- The turning outer shell of a drone's outrunner motor; it links magnets, shaft and propeller.
- Datum: the motor's mounting face, z along the shaft.
- Magnet ring with its own steel back: 147.94 mm outside, from z = 10 to 52, bonded in. It runs 0.6 mm from the stator.
- Windings reach z = 55. The top bearing's shim ends at z = 57.
- The fixed foot below is 148 mm across, its top at z = 5.
- Shaft: ground to 20 mm, must never slip.
- Propeller hub sits at z = 69 on four M6 screws, at x = ±19, y = ±14.
- Peak 60 N m and 705 N of thrust, at up to 2,200 rpm.
- Windings are cooled by air drawn through the motor. Spray gets in.
- Yearly need: 480.

With a 0.6 mm air gap, the magnet seat must run true to the shaft. I turn both in one chucking, from 7075 bar. The ring brings its own steel back, so the bell needn't be magnetic and can be light.

The rim is 152 mm outside and 148 inside, a 2 mm wall, with a shoulder at z = 52 that sets the ring's height. The top is 4 mm thick and clears the windings by 2 mm. A 64 mm boss gives the shaft 12 mm of length in a 19.93 mm bore, a 0.07 mm press fit, and gives the hub screws their thread.

Eight milled vents leave spokes 9 mm wide. Thrust goes from boss to shaft, so the spokes carry torque: 60 N m is 143 N on each at mid-spoke, 52.5 mm out. Over 29 mm, held at both ends, that bends them to about 38 MPa. The vents' corners are rounded to 5 mm.

The part in CadQuery (millimetres):

```python
"""Motor bell."""

import math

import cadquery as cq

LEAD_IN = 0.5  # chamfer of the bores' mouths and the boss's edge
STATOR_Z = 11
STATOR_H = 40
BEARING_BORE = 20
BEARING_W = 12
BEARING_Z = (8, 44)
TOWER_H = BEARING_Z[1] + BEARING_W
SHIM_T = 1
SHAFT_PRESS = 0.07
BELL_D, BELL_BORE, BELL_Z, BELL_TOP, BELL_BOSS_D, BELL_BOSS_Z, BELL_EDGE = 152, 148, 9, 61, 64, 69, 3
BELL_CEILING, MAGNET_TOP, BELL_SHOULDER = TOWER_H + SHIM_T, STATOR_Z + STATOR_H + 1, 144
BELL_VENTS, BELL_VENT_R, BELL_SPOKE, BELL_VENT_FILLET = 8, (38, 67), 9, 5
HUB_SCREW_X = 19
HUB_SCREW_Y = 14


def half_section(points):
    """The (radius, height) outline of a round piece, for revolve."""
    return cq.Workplane("XZ").polyline(points).close()


BELL_SEAT = BEARING_BORE - SHAFT_PRESS
BELL_OUTSIDE = [(BELL_BOSS_D / 2 - LEAD_IN, BELL_BOSS_Z), (BELL_BOSS_D / 2, BELL_BOSS_Z - LEAD_IN), (BELL_BOSS_D / 2, BELL_TOP + 2), (BELL_BOSS_D / 2 + 2, BELL_TOP),
                (BELL_D / 2 - BELL_EDGE, BELL_TOP), (BELL_D / 2, BELL_TOP - BELL_EDGE), (BELL_D / 2, BELL_Z)]
BELL_INSIDE = [(BELL_BORE / 2 + LEAD_IN, BELL_Z), (BELL_BORE / 2, BELL_Z + LEAD_IN), (BELL_BORE / 2, MAGNET_TOP), (BELL_SHOULDER / 2, MAGNET_TOP),
               (BELL_SHOULDER / 2, BELL_CEILING), (BELL_SEAT / 2, BELL_CEILING)]
BELL_MOUTH = [(BELL_SEAT / 2, BELL_BOSS_Z - LEAD_IN), (BELL_SEAT / 2 + LEAD_IN, BELL_BOSS_Z)]


def bell_vents():
    inner, outer = BELL_VENT_R
    # half the angle each arc spans between two spokes
    a_in, a_out = (math.pi / BELL_VENTS - math.asin(BELL_SPOKE / 2 / r) for r in BELL_VENT_R)
    x_in, y_in = inner * math.cos(a_in), inner * math.sin(a_in)
    x_out, y_out = outer * math.cos(a_out), outer * math.sin(a_out)
    vent = (
        cq.Workplane("XY")
        .moveTo(x_in, -y_in)
        .lineTo(x_out, -y_out)
        .threePointArc((outer, 0), (x_out, y_out))
        .lineTo(x_in, y_in)
        .threePointArc((inner, 0), (x_in, -y_in))
        .close()
        .extrude(BELL_BOSS_Z)
        .edges("|Z")
        .fillet(BELL_VENT_FILLET)
        .val()
    )
    return cq.Workplane("XY").polarArray(0, 0, 360, BELL_VENTS).eachpoint(lambda loc: vent.moved(loc))


bell = (
    half_section([*BELL_OUTSIDE, *BELL_INSIDE, *BELL_MOUTH])
    .revolve(360, (0, 0, 0), (0, 1, 0))
    .cut(bell_vents())
    .copyWorkplane(cq.Workplane("XY", origin=(0, 0, BELL_BOSS_Z)))
    .rect(2 * HUB_SCREW_X, 2 * HUB_SCREW_Y, forConstruction=True)
    .vertices()
    .hole(6)
)

result = bell
```
